- Joins two guide blocks, a drive belt and a tool table inside a closed linear axis.
- Datum: the blocks' top face (z 0), midway between them; x along the travel.
- Blocks: centres at x ±80, 77.5 long, 44 wide, ground side on +y; M5 at 36 x 32, threads 6 deep; grease ports 31 either side of each centre.
- Rail: 20 wide, top at z -12.5.
- Table's neck: stands at z 11, 54 wide; M5 at x ±74 and ±90, y ±22; 5 mm dowels at (82, 22) and (-82, -22).
- Belt holder: 112 long, underside at z 7; M4 at x ±12 and ±44, y ±21.5.
- Buffers: pads 25 x 32 at y ±27, z -8, met at x ±124.
- Magnet: rod 8 x 30 along x, at y 36.5, z -3.
- Grease gun: from +y at x ±111, z 5.5.
- Body around it: walls at y ±45.5; floor at z -30; the rail's datum edge at y 10 to 14, up to z -27; opening in the top 58 wide.
- Loads: 400 N down, 436 N along x; 19.5 kN on one buffer in an emergency.
- 400 a year.

The neighbours meet this piece from every side, so it is milled from one block of 6061 and anodised. The plate is 248 x 82 x 11 mm, 4.5 mm clear of each wall.

The block screws sit 6 mm deep, so their heads stay under the neck, and 5 mm of metal is left beneath them. A shoulder 4 mm deep at y 22 takes the blocks' ground sides and lines both up. Across the middle the plate is lowered to 7 mm for the belt holder.

The pads reach down to z -24, far below the plate, so each end has a nose down to z -25 with a 26 mm gap for the rail. Skirts 9 mm deep join the noses, and the one on +y holds the magnet in a groove.

Drilled passages take grease from two M6 nipples to the outer ports. O-ring seats seal all four ports.

CAD program (CadQuery, mm):

```python
"""Saddle. It is wider than the body's opening, and goes in from the end."""

import cadquery as cq

PITCH = {3: 0.5, 4: 0.7, 5: 0.8, 6: 1}
CLEAR = {3: 3.4, 4: 4.5, 5: 5.5, 6: 6.6}
COUNTERBORE = {3: 6, 4: 8, 5: 9.5, 6: 11}
TIGHT = 0.01
REAMED = 0.2
DOWEL_HOLE = 7
DECK_H = 35
BLOCK_WIDTH = 44
BLOCK_TOP = 30
BLOCK_HOLES = [(x, y) for x in (-18, 18) for y in (-16, 16)]
BLOCK_PORT = 31
BLOCK_X = 80
BLOCK_PORT_XS = [s * BLOCK_X + e * BLOCK_PORT for s in (-1, 1) for e in (-1, 1)]
NECK_SCREWS = [(s * x, y) for s in (-1, 1) for x in (74, 90) for y in (-22, 22)]
NECK_DOWEL_D, NECK_DOWELS = 5, [(s * 82, s * 22) for s in (-1, 1)]
SADDLE_LENGTH, SADDLE_WIDTH, SADDLE_THICK, SADDLE_GRIP = 248, 82, 11, 5
SKIRT_HEIGHT, NOSE_LENGTH, NOSE_HEIGHT, RAIL_WAY = 9, 20, 25, 26
BLOCK_ROOM, BLOCK_ROOM_R, SHOULDER_HEIGHT = (240, 50), 5.5, 4
SHOULDER_GAPS = ((4, 50), (68, 96), (106, BLOCK_ROOM[0] / 2))
SADDLE_UNDER_H = DECK_H + BLOCK_TOP
SADDLE_SCREWS = [(s * BLOCK_X + x, y) for s in (-1, 1) for x, y in BLOCK_HOLES]
NIPPLE_XS = (-BLOCK_X - BLOCK_PORT, BLOCK_X + BLOCK_PORT)
NIPPLE_Y, NIPPLE_NOTCH, GREASE_WAY = 35, 13, 4
RING_BORE, RING_CORD, RING_SEAT = 5, 1.5, 1.2
HOLDER_TEETH = 14
HOLDER_UNDER_H = 72
BELT_CLAMP_XS = (-28, 28)
BELT_CLAMP_HOLES = [(x, y) for x in (-16, 16) for y in (-21.5, 21.5)]
HOLDER_SCREWS = [(at + x, y) for at in BELT_CLAMP_XS for x, y in BELT_CLAMP_HOLES]
HTD8 = dict(pitch=8, line=0.686, back=2.25, tooth=3.35, tooth_r=2.55, groove=3.4, groove_r=2.7, tip_r=0.4)
HOLDER_LENGTH = HOLDER_TEETH * HTD8["pitch"]
MAGNET_D, MAGNET_LENGTH, MAGNET_PLAY, MAGNET_Y, MAGNET_H = 8, 30, 0.1, 36.5, 62


def bore(body, places, d, depth):
    return body.cut(places.circle(d / 2).extrude(-depth))


def drill(body, places, d, depth):
    """Blind holes that end in the drill's point."""
    bit = (
        cq.Workplane("XZ")
        .polyline([(0, 0), (d / 2, 0), (d / 2, -depth), (0, -depth - 0.3 * d)])
        .close()
        .revolve(360, (0, 0), (0, 1))
        .val()
    )
    return body.cut(places.eachpoint(lambda loc: bit.moved(loc), True))


def tap(body, places, m, depth):
    """Blind threads, drilled three pitches deeper."""
    body = drill(body, places, m - PITCH[m], depth + 3 * PITCH[m])
    return bore(body, places, m, depth)


def ream(body, places, d, depth):
    """Blind holes for dowels, drilled a little smaller and deeper."""
    body = drill(body, places, round(d) - REAMED, depth + 1)
    return bore(body, places, d, depth)


def on_top(points):
    return cq.Workplane("XY", origin=(0, 0, SADDLE_THICK)).pushPoints(points)


room_length, room_width = BLOCK_ROOM
saddle = (
    cq.Workplane("XY", origin=(0, 0, SADDLE_THICK))
    .rect(SADDLE_LENGTH, SADDLE_WIDTH)
    .extrude(-(SADDLE_THICK + NOSE_HEIGHT))
)
saddle = saddle.cut(
    cq.Workplane("XY", origin=(0, 0, HOLDER_UNDER_H - SADDLE_UNDER_H))
    .rect(HOLDER_LENGTH, SADDLE_WIDTH)
    .extrude(SADDLE_THICK)
)

# A nose at each end straddles the rail and meets both pads of its buffer; two skirts run from nose to nose.
for length, width in ((SADDLE_LENGTH - 2 * NOSE_LENGTH, SADDLE_WIDTH), (SADDLE_LENGTH, RAIL_WAY)):
    saddle = saddle.cut(
        cq.Workplane("XY", origin=(0, 0, -SKIRT_HEIGHT)).rect(length, width).extrude(-NOSE_HEIGHT)
    )
saddle = saddle.cut(
    cq.Workplane("XY", origin=(0, 0, -SHOULDER_HEIGHT))
    .rect(room_length, room_width)
    .extrude(-NOSE_HEIGHT)
    .edges("|Z")
    .fillet(BLOCK_ROOM_R)
)

# The blocks' ground sides lie against a shoulder on the side of the rail's datum edge; it has gaps at the threads and the outer seals.
saddle = saddle.cut(
    cq.Workplane("XY")
    .center(0, (BLOCK_WIDTH - room_width) / 4)
    .rect(room_length, (room_width + BLOCK_WIDTH) / 2)
    .extrude(-SHOULDER_HEIGHT)
    .edges("|Z")
    .fillet(BLOCK_ROOM_R)
)
for start, end in SHOULDER_GAPS:
    for side in (-1, 1):
        saddle = saddle.cut(
            cq.Workplane("XY")
            .center(side * (start + end) / 2, 0)
            .rect(end - start, room_width)
            .extrude(-SHOULDER_HEIGHT)
            .edges("|Z")
            .fillet(BLOCK_ROOM_R)
        )

saddle = bore(saddle, on_top(SADDLE_SCREWS), CLEAR[5], SADDLE_THICK)
saddle = bore(saddle, on_top(SADDLE_SCREWS), COUNTERBORE[5], SADDLE_THICK - SADDLE_GRIP)
for holes, d in ((NECK_SCREWS, 5), (HOLDER_SCREWS, 4)):
    saddle = bore(saddle, on_top(holes), d, SADDLE_THICK)
saddle = ream(saddle, on_top(NECK_DOWELS), NECK_DOWEL_D - TIGHT, DOWEL_HOLE)

# Grease goes from each nipple across the saddle and down through an O-ring into its block; O-rings in blind seats shut the inner ports.
saddle = saddle.cut(
    cq.Workplane("XZ", origin=(0, NIPPLE_Y, 0))
    .pushPoints([(x, SADDLE_THICK) for x in NIPPLE_XS])
    .slot2D(SADDLE_THICK + NIPPLE_NOTCH, NIPPLE_NOTCH, 90)
    .extrude(NIPPLE_Y - SADDLE_WIDTH / 2)
)
nipples = cq.Workplane(
    cq.Plane(origin=(0, NIPPLE_Y, SADDLE_THICK / 2), xDir=(1, 0, 0), normal=(0, 1, 0))
).pushPoints([(x, 0) for x in NIPPLE_XS])
saddle = tap(saddle, nipples, 6, 8)
saddle = drill(saddle, nipples, GREASE_WAY, NIPPLE_Y + 1)
saddle = saddle.cut(
    cq.Workplane("XY").pushPoints([(x, 0) for x in NIPPLE_XS]).circle(2.5 / 2).extrude(SADDLE_THICK / 2)
)
saddle = saddle.cut(
    cq.Workplane("XY")
    .pushPoints([(x, 0) for x in BLOCK_PORT_XS])
    .circle(RING_BORE / 2 + RING_CORD)
    .extrude(RING_SEAT)
)

# The magnet lies along the far skirt, in a groove with a round floor.
groove = MAGNET_D + MAGNET_PLAY
magnet_at = (0, MAGNET_Y, MAGNET_H - SADDLE_UNDER_H)
saddle = saddle.cut(
    cq.Workplane("XZ", origin=magnet_at).slot2D(MAGNET_LENGTH + groove, groove).extrude(-groove)
)
saddle = saddle.cut(
    cq.Workplane("YZ", origin=magnet_at).circle(groove / 2).extrude(MAGNET_LENGTH / 2, both=True)
)
for end in (-MAGNET_LENGTH / 2, MAGNET_LENGTH / 2):
    saddle = saddle.cut(
        cq.Workplane("YZ", origin=magnet_at).workplane(offset=end).sphere(groove / 2)
    )

result = saddle
```
